A finger in the load lock can draw a cassette handler's nest open. It needs something to hook on at the nest's left side. Datum, with the nest upright: x from the middle, y and z from its hinge axis, y toward the door.

- Finger: hooks on between x = −100 and −50, about 49 mm above the hinge; the exact place is still to be tried in the tool. It rubs at each opening.
- Pull: 125 N toward the door, to start a loaded nest (6.1 N m at 49 mm).
- Support: a horn on the nest, x = −116 to −124, underside at z = 51.5. M4 threads at (−120, −2) and (−120, 5.5), 7.5 mm deep. The part may not twist on it.
- An earth stud hangs above, down to z = 53.5 near x = −81.5.
- The nest's side lies behind y = −10, but for the horn and a lug beside it, x = −104.5 to −112, underside at z = 56.5.
- 150 a year, for 0.01 mbar and 15 to 60 °C, without paint, zinc or grease.

The finger pulls up to 66 mm inward of the horn, so the bar is a cantilever that also tries to turn on its two screws. These are only 7.5 mm apart. I therefore let the horn into a slot 1.5 mm deep and 8.1 mm wide, with 0.05 mm of play on each side. The slot's walls take the turning.

The bar is 80.5 mm long, 15.5 mm wide in the direction of the pull and 8 mm thick. Its top lies at z = 53, just under the earth stud. A groove 2.5 mm deep beside the horn leaves 5.5 mm. There the pull gives 125 × 63.5 / (5.5 × 15.5² / 6) = 36 MPa, and across the screw holes at most 125 × 70 / 141 = 62 MPa.

The stress would allow aluminium, but the finger rubs here and no coating should wear off near wafers. So it is 303 stainless, milled from flat bar and passivated, with its corners rounded to 1 mm. It reaches to x = −46, a little past the finger's range.

The model, in CadQuery:

```python
"""Catch bar. x and y are the brief's; z = 0 is the bar's top, 53 mm above the hinge axis."""

import cadquery as cq

CLEAR = {3: 3.4, 4: 4.5, 5: 5.5, 6: 6.6}
CHEEK_OUT = 124
LUG_IN = 104.5
LUG_OUT = 112
HORN_IN = 116
HORN_OUT = CHEEK_OUT
CATCH_Y, CATCH_T, CATCH_TIP, CATCH_SCREWS = (-6, 9.5), 8, -46, [(-120, -2), (-120, 5.5)]
CATCH_SLOT, CATCH_LIP, CATCH_PLAY = 1.5, 2.5, 0.05  # the horn sits in a slot, so the bar can't turn

bar_end = -HORN_OUT - CATCH_LIP
bar = (
    cq.Workplane("XY")
    .moveTo((bar_end + CATCH_TIP) / 2, sum(CATCH_Y) / 2)
    .rect(CATCH_TIP - bar_end, CATCH_Y[1] - CATCH_Y[0])
    .extrude(-CATCH_T)
    .edges("|Z")
    .fillet(1)
)

# groove under the lug
groove = (
    cq.Workplane("XY")
    .moveTo(-(LUG_IN + LUG_OUT) / 2, 0)
    .rect(LUG_OUT - LUG_IN + 2 * 1.5, 40)
    .extrude(-2.5)
)
slot = (
    cq.Workplane("XY")
    .moveTo(-(HORN_IN + HORN_OUT) / 2, 0)
    .rect(HORN_OUT - HORN_IN + 2 * CATCH_PLAY, 40)
    .extrude(-CATCH_SLOT)
)
screws = cq.Workplane("XY").pushPoints(CATCH_SCREWS).circle(CLEAR[4] / 2).extrude(-CATCH_T)

result = bar.cut(groove).cut(slot).cut(screws)
```
